- Two of these form a ring round a lathe spindle, just behind the headstock. The machine's rear cover is screwed to it.
- The ring goes on after the spindle has been pushed through the headstock from the front.
- Spindle body: a groove of 193 mm diameter, 15.6 mm wide, between shoulders of 196.85 mm. It starts 3.7 mm behind the headstock's rear face.
- Rear cover: six M6 threads in the complete ring, equally spaced on 228 mm, open toward the rear.
- Room: 275 mm diameter at most.
- It carries only the cover and must grip the groove without turning. Coolant spray and swarf reach it.
- 500 spindles a year, so 1,000 pieces.

A closed ring with a 193 bore cannot pass the 196.85 shoulder, so the ring has to be split. I make both halves alike: each has a clearance hole at one end and an M6 thread at the other. Turned by half a turn, one fits the other, and a single drilling jig serves both.

The halves stop 1 mm apart, so the two clamp screws pull them onto the groove before the ends meet. Each screw's head sits on a flat notch and stays inside the 248 outline. A 35 mm screw engages 12.5 in the far half.

A thickness of 15 mm fits the groove with 0.3 on either side and leaves 4.2 of steel beside the clamp screws' holes. Rolled plate of 15 may come as thick as 16, which the 15.6 groove does not take, so I start from 16 mm plate and mill both faces down to 15 ±0.1. The three cover threads per half go right through it.

S355 plate is cut by laser, which needs no die. Only the two faces and the bore are milled: the faces have to enter the groove, and the bore has to grip. Blackening gives light protection against coolant.

The model, in FreeCAD:

```python
"""Collar half."""

import math
import FreeCAD as App
import Part
from FreeCAD import Vector

PITCH = {4: 0.7, 5: 0.8, 6: 1, 8: 1.25, 10: 1.5, 12: 1.5, 20: 1.5}
CORE = {4: 3.3, 5: 4.2, 6: 5, 8: 6.8, 10: 8.5, 12: 10.5, 20: 18.5}
CLEAR = {4: 4.5, 5: 5.5, 6: 6.6, 10: 11}
M6_DEPTH = 15
COLLAR_D = 248
COLLAR_T = 15
COLLAR_GAP = 1
COLLAR_BORE = 193
COLLAR_HOLES = {"d": 228, "count": 3, "start": -52}  # M6, in each half
CLAMP_Y = 114.5
CLAMP_SEAT = 22
CLAMP_NOTCH_Y = 109


def tapped(size, depth, point, direction):
    """Blind thread; the core hole goes three pitches further."""
    thread = Part.makeCylinder(size / 2, depth, point, direction)
    core = Part.makeCylinder(CORE[size] / 2, depth + 3 * PITCH[size], point, direction)
    return thread.fuse(core)


collar = Part.makeCylinder(COLLAR_D / 2, COLLAR_T)
collar = collar.cut(Part.makeCylinder(COLLAR_BORE / 2, COLLAR_T))
# Turn the seams to -x, into the half that is cut away
collar.rotate(Vector(0, 0, 0), Vector(0, 0, 1), 180)
collar = collar.common(
    Part.makeBox(COLLAR_D, 2 * COLLAR_D, COLLAR_T, Vector(COLLAR_GAP / 2, -COLLAR_D, 0))
)
collar = collar.cut(
    Part.makeBox(COLLAR_D, COLLAR_D, COLLAR_T, Vector(CLAMP_SEAT, -CLAMP_NOTCH_Y - COLLAR_D, 0))
)

holes = []
for i in range(COLLAR_HOLES["count"]):
    angle = math.radians(COLLAR_HOLES["start"] + i * 180 / COLLAR_HOLES["count"])
    x = COLLAR_HOLES["d"] / 2 * math.cos(angle)
    y = COLLAR_HOLES["d"] / 2 * math.sin(angle)
    holes.append(Part.makeCylinder(6 / 2, COLLAR_T + 2, Vector(x, y, -1)))
holes.append(
    Part.makeCylinder(
        CLEAR[6] / 2, CLAMP_SEAT, Vector(COLLAR_GAP / 2, -CLAMP_Y, COLLAR_T / 2), Vector(1, 0, 0)
    )
)
holes.append(
    tapped(6, M6_DEPTH, Vector(COLLAR_GAP / 2, CLAMP_Y, COLLAR_T / 2), Vector(1, 0, 0))
)
for hole in holes:
    collar = collar.cut(hole)

result = collar.removeSplitter()
Part.show(result)
```
